Two slanting tubes brace a field robot's sensor mast. Each tube end needs a fitting that bolts to a bracket at whatever angle the brace takes.

1. Tube: aluminium, 25 mm outside, 2 mm wall, cut square. The joint is permanent and mustn't distort the tube.
2. Bracket: one flat leg, with an M6 cross bolt and a lock nut on the fitting's far side.
3. From the bolt's axis to the nearest obstacle, a screw head in the bracket's base, is 15.7 mm. The fitting must swing past it.
4. Load: 300 N along the brace, either way, when a branch catches the mast.
5. Rain and hosing.
6. Four to a robot, 160 a year.

At 300 N almost any section is strong enough, so fit and assembly decide the shape. It is a round plug with a flat tongue: turned from 6061-T6, then milled and drilled.

The plug is 20.7 mm across and enters the 21 mm bore for 30 mm, which leaves 0.15 mm all round for epoxy. Glue doesn't distort the thin tube, and over some 1,900 mm² it carries only 0.16 MPa. A collar of 25 mm, flush with the tube, stops it at the right depth and covers the cut end.

The tongue is 8 mm thick. It is bolted on one side of a single leg, so it also bends a little, but only to about 10 MPa. Its end is tapered, so its furthest corner is 13 mm from the bolt's axis and swings clear of the screw head. The flats run 18 mm past the bolt, which gives leg and nut room. It stays bare, as 6061 stands rain and hosing.

CAD program (build123d, mm):

```python
"""Brace eye."""

from build123d import *

BRACE_D = 25
TONGUE_T = 8
TONGUE_ROOT = 18
EYE_NECK = 20
EYE_COLLAR = 24
EYE_PROFILE = [(16, -10), (22, -7), (22, EYE_NECK), (BRACE_D, EYE_NECK), (BRACE_D, EYE_COLLAR), (20.7, EYE_COLLAR), (20.7, 53), (18.7, 54)]
CLEAR = {3: 3.4, 4: 4.5, 5: 5.5, 6: 6.6, 8: 9}
UP = (Align.CENTER, Align.CENTER, Align.MIN)
CUT = Mode.SUBTRACT
SIDES = (1, -1)


def facing(origin, z, y=(0, 0, 1)):
    """The place whose z and y point the given ways."""
    return Plane(origin, x_dir=Vector(y).cross(Vector(z)), z_dir=z).location


def outline(points, plane=Plane.XY):
    with BuildSketch(plane) as sketch:
        with BuildLine():
            Polyline(*points, close=True)
        make_face()
    return sketch.sketch


def section(profile):
    """Half of a round piece, from its (diameter, z) corners."""
    return outline([(d / 2, z) for d, z in profile], Plane.XZ)


def boss(d, z0, z1, at=((0, 0),), mode=Mode.ADD):
    """A round boss from z0 to z1 at each place."""
    with Locations(*at), Locations((0, 0, z0)):
        Cylinder(d / 2, z1 - z0, align=UP, mode=mode)


def bore(d, z0, z1, at=((0, 0),)):
    boss(d, z0, z1, at, CUT)


def block(width, length, z0, z1, at=((0, 0),), mode=Mode.ADD):
    with Locations(*at), Locations((0, 0, z0)):
        Box(width, length, z1 - z0, align=UP, mode=mode)


with BuildPart() as eye:
    revolve(section([(0, EYE_PROFILE[0][1]), *EYE_PROFILE, (0, EYE_PROFILE[-1][1])]))
    block(10, BRACE_D, EYE_PROFILE[0][1], TONGUE_ROOT, [(s * (TONGUE_T / 2 + 5), 0) for s in SIDES], CUT)
    bore(CLEAR[6], -TONGUE_T, TONGUE_T, [facing((0, 0, 0), (1, 0, 0))])

result = eye.part
```
